A 15-tooth acetal pinion of module 1 and 20 degrees pulls a picker shuttle along this rack with up to 27 N, then rolls onto a second rack across an opening joint. The rack lies in a 6.2 mm wide groove of a rail that reaches 97.2 mm each side of its pivot, with the pinion's pitch line 7 mm above the groove's floor; M2.5 screws come up at ±70.7 mm from the pivot, to 3.5 mm above the groove's floor, and a 3 mm dowel stands 3.8 mm proud at -55.0 mm. At the joint, 97.39 mm from the pivot, the two racks must share one tooth gap. It runs dry, and 4,000 are made a year.

The pitch has to carry on across the joint, so the tooth positions are tied to the dowel. With a pitch of 3.1416 mm, 31 pitches from the pivot come to 97.39 mm, and a gap centred on the pivot puts another one exactly at each joint. The bar stops at 96.9 mm, 0.3 mm behind the rail's ends, so a sawn end never stands proud.

I saw it from 6061-T6 bar, 6 x 8 mm, and cut the teeth across it. A tooth is about 2.5 mm thick at the root, so 27 N at its tip gives 27 x 2.25 / (6 x 2.5² / 6) = 10 MPa, and aluminium is ample.

Both threads and the dowel's hole are centred under teeth, not gaps, where the bar is highest. The dowel's hole is wider than a tooth's 2.5 mm root, so its edges lie under the gaps, where only 5.75 mm of height is left; it is 4.6 mm deep, 5.5 mm at the drill's point, and leaves 0.8 mm of metal to the gaps. The threads are 4.3 mm deep. The dowel's hole is a slip fit of 3.02 mm.

The part in CadQuery (millimetres):

```python
"""Turning rack: y from the pivot, z from the library's floor; the groove's floor is at z = 35.5."""

import math
import cadquery as cq

PRESSURE_ANGLE = 20
DOWEL_SLIP = 3.02
RACK_MODULE, RACK_W, RACK_H, RACK_Z = 1, 6, 8, 35.5
RACK_PITCH = math.pi * RACK_MODULE
JOINT_GAP = 0.4
TURN_HALF = 31 * RACK_PITCH - JOINT_GAP / 2  # both ends of the turning rack fall in a tooth gap
RACK_SHORT = 0.3
TURN_RACK_SCREWS = [side * 22.5 * RACK_PITCH for side in (-1, 1)]
TURN_RACK_DOWEL = -17.5 * RACK_PITCH
RACK_DOWEL_IN = 3.8
RACK_THREAD = 4.3


def drilled(at, d, depth):
    """A blind hole with the point of a 118 degree drill."""
    return (
        cq.Workplane("XZ", origin=at)
        .polyline([(0, 0), (d / 2, 0), (d / 2, depth), (0, depth + 0.3 * d)])
        .close()
        .revolve(360, (0, 0), (0, 1))
    )


def tapped(at, d, pitch, thread, depth):
    return drilled(at, d - pitch, depth).union(cq.Workplane("XY", origin=at).circle(d / 2).extrude(thread))


def rack(start, end, gaps, screws, dowel):
    lean, top = math.tan(math.radians(PRESSURE_ANGLE)), RACK_Z + RACK_H
    mouth, root = RACK_PITCH / 4 + lean * RACK_MODULE, RACK_PITCH / 4 - 1.25 * lean * RACK_MODULE
    floor = top - 2.25 * RACK_MODULE

    bar = cq.Workplane("XY", origin=(0, (start + end) / 2, RACK_Z)).box(
        RACK_W, end - start, RACK_H, centered=(True, True, False)
    )

    teeth = cq.Workplane("YZ")
    for y in gaps:
        teeth = teeth.polyline([(y - mouth, top), (y - root, floor), (y + root, floor), (y + mouth, top)]).close()
    bar = bar.cut(teeth.extrude(RACK_W, both=True))

    for y in screws:
        bar = bar.cut(tapped((0, y, RACK_Z), 2.5, 0.45, RACK_THREAD, RACK_THREAD + 0.7))
    return bar.cut(drilled((0, dowel, RACK_Z), DOWEL_SLIP, RACK_DOWEL_IN + 0.8))


TURN_GAPS = [n * RACK_PITCH for n in range(-31, 32)]
TURNING_RACK = (RACK_SHORT - TURN_HALF, TURN_HALF - RACK_SHORT, TURN_GAPS, TURN_RACK_SCREWS, TURN_RACK_DOWEL)

result = rack(*TURNING_RACK)
```
